A robot joint has its wires running through the middle of a spinning motor. They need a smooth lining that turns with the slow output, and whose far end shows an encoder the output's angle.

Measured from the output end:
- 0 to 9 mm: bonded in a Ø20 hole in the output flange
- 16 to 111.5 mm: inside the gear's cam and, from 24 mm on, the motor shaft; both have a bore of 24 mm, turn at up to 2,420 rpm and must not touch
- 113 to 117 mm: a 20 × 27 × 4 ball bearing, which slips on and steadies the far end
- 117 to 121 mm: an encoder ring of bore 20.03 mm, bonded on

A bought bush for a 16 mm bore plugs into the output end. The only loads are bearing friction and the wires' twist. The yearly need is 1,000 pieces.

The bush fixes the bore at 16 mm and the motor shaft leaves 24 mm outside. A 22 mm tube with a 3 mm wall fits between them with 1 mm of air all round. I cut it from drawn 6061-T6 tube and turn only the ends, so the long middle costs nothing.

It is 121 mm long. The first 9 mm are turned to 19.97 mm, which leaves 0.03 mm in the flange's hole for the retaining compound. The shoulder behind stops against the flange and sets the depth.

The last 8 mm are turned to 19.99 mm. The bearing slides on there with 0.01 mm of play and stops at a second shoulder, and the encoder ring is bonded behind it. A wall of 2 mm remains at both seats, ample for a part that carries almost no torque. Chamfers of 0.5 mm in the bore keep the edges off the wires.

The model, in CadQuery:

```python
"""Large cable tube."""

import cadquery as cq

CLOSE_FIT = 0.01
BOND = 0.03
LEAD_IN = 0.5  # chamfer on seats and spigots
WEB = 6
PILLAR = 20
BRACKET = 5
RING_H = 4


class ArmRear:
    """The back end that base, shoulder and elbow share."""

    tube_d, tube_bore, tube_bearing = 22, 16, ("6704", 20, 27, 4)
    plate = 6


class Joint:
    """Heights along a joint's axis, from the housing's front edge toward its cap."""

    coil_recess = 0

    def __init_subclass__(cls):
        cls.web_at = cls.gear_at + cls.gear_h
        cls.motor_at = cls.web_at + WEB
        cls.stack_at = cls.motor_at - cls.coil_recess + 1 + cls.winding
        cls.ledge = cls.stack_at + cls.stack + cls.winding + 1
        cls.brake_at = cls.ledge + cls.rear.plate
        cls.bracket_at = cls.brake_at + PILLAR
        cls.tube_bearing_at = cls.bracket_at + BRACKET - cls.rear.tube_bearing[3]


class Large(Joint):
    rear = ArmRear
    # Strain-wave gear, size 32
    gear_at, gear_h = 9, 42
    stack, winding = 20, 4.5  # its rated torque asks 16 kPa of the air gap
    coil_recess = 2


def make_cable_tube(j):
    rear, end, shoulder = j.rear, j.bracket_at + BRACKET + RING_H, j.tube_bearing_at
    seat, journal, bore, r = (rear.tube_bearing[1] - BOND) / 2, (rear.tube_bearing[1] - CLOSE_FIT) / 2, rear.tube_bore / 2, rear.tube_d / 2
    return (
        cq.Workplane("XZ")
        .polyline([
            (bore, LEAD_IN), (bore + LEAD_IN, 0),
            (seat - 0.3, 0), (seat, 0.3),
            (seat, j.gear_at), (r, j.gear_at),
            (r, shoulder), (journal, shoulder),
            (journal, end - 0.3), (journal - 0.3, end),
            (bore + LEAD_IN, end), (bore, end - LEAD_IN),
        ])
        .close()
        .revolve(360, (0, 0), (0, 1))
    )


result = make_cable_tube(Large)
```
